At the end of a welding torch's neck, one piece must pass 271 A of continuous-equivalent current from a copper tube, 12 mm outside, to a contact tip with an M6 thread 7 mm long, and let the shielding gas out around a 3 mm wire liner. Counting from the tube's end, an insulator with an M14 × 1 thread comes on from the front, seats at 2 mm and ends at 16 mm, with a 16.3 mm skirt running back over the tube; the nozzle's mouth lies at 62 mm, and the tip, which stands 27 mm ahead of its thread, should end about 1 mm inside it. It gets hot and spattered, and 450 go into new torches each year.

Brass C360 conducts well enough over this short length, cuts threads cleanly and takes silver solder, so the holder is turned from bar.

- An 8 mm deep socket gives about 300 mm² of soldered joint on the copper tube.
- Total length ahead of the tube is 34 mm: with the 27 mm of tip ahead of its thread that makes 61, 1 mm inside the nozzle.
- The 16 mm body slips under the insulator's skirt, and its front face at 2 mm is the insulator's seat. An undercut behind the M14 thread lets it screw home.
- The 5 mm bore leaves 12.6 mm² for gas round the liner, and is also the drill size for M6.
- One cross hole of 2.5 mm at 21 mm makes two gas ports, 3.75 mm clear of the insulator.
- The weakest section is at the ports: 46 mm², which carries 5.9 A/mm².

The model, in FreeCAD:

```python
"""Tip holder."""

import FreeCAD as App
import Part
from FreeCAD import Vector

LEAD_IN = 0.5
HOLDER_THREAD = 14
NECK_D = 16
CORE_D = 12

HOLDER_SOCKET = 8
HOLDER_LONG = 34

neck_r = NECK_D / 2
thread_r = HOLDER_THREAD / 2
relief_r = (HOLDER_THREAD - 1.6) / 2
socket_r = (CORE_D + 0.1) / 2
stem_r = 10 / 2
bore_r = 5 / 2
tip_r = 6 / 2  # M6 contact tip

# The half section as (r, z), with its square outer corners chamfered
profile = [
    (neck_r - LEAD_IN, -HOLDER_SOCKET),
    (neck_r, -HOLDER_SOCKET + LEAD_IN),
    (neck_r, 2 - LEAD_IN),
    (neck_r - LEAD_IN, 2),
    (relief_r, 2),
    (relief_r, 5),
    (thread_r - 0.2, 5),  # the shoulder is too narrow for a full lead-in
    (thread_r, 5 + 0.2),
    (thread_r, 16 - LEAD_IN),
    (thread_r - LEAD_IN, 16),
    (stem_r, 16),
    (stem_r, HOLDER_LONG - LEAD_IN),
    (stem_r - LEAD_IN, HOLDER_LONG),
    (tip_r, HOLDER_LONG),
    (tip_r, HOLDER_LONG - 9),
    (bore_r, HOLDER_LONG - 9),
    (bore_r, LEAD_IN),
    (bore_r + LEAD_IN, 0),
    (socket_r, 0),
    (socket_r, -HOLDER_SOCKET + LEAD_IN),
    (socket_r + LEAD_IN, -HOLDER_SOCKET),
]
points = [Vector(r, 0, z) for r, z in profile]
half_section = Part.Face(Part.makePolygon(points + points[:1]))
holder = half_section.revolve(Vector(0, 0, 0), Vector(0, 0, 1), 360)

# gas ports, drilled right across the stem
ports = Part.makeCylinder(2.5 / 2, 2 * stem_r + 2, Vector(-stem_r - 1, 0, 21), Vector(1, 0, 0))

result = holder.cut(ports)
Part.show(result)
```
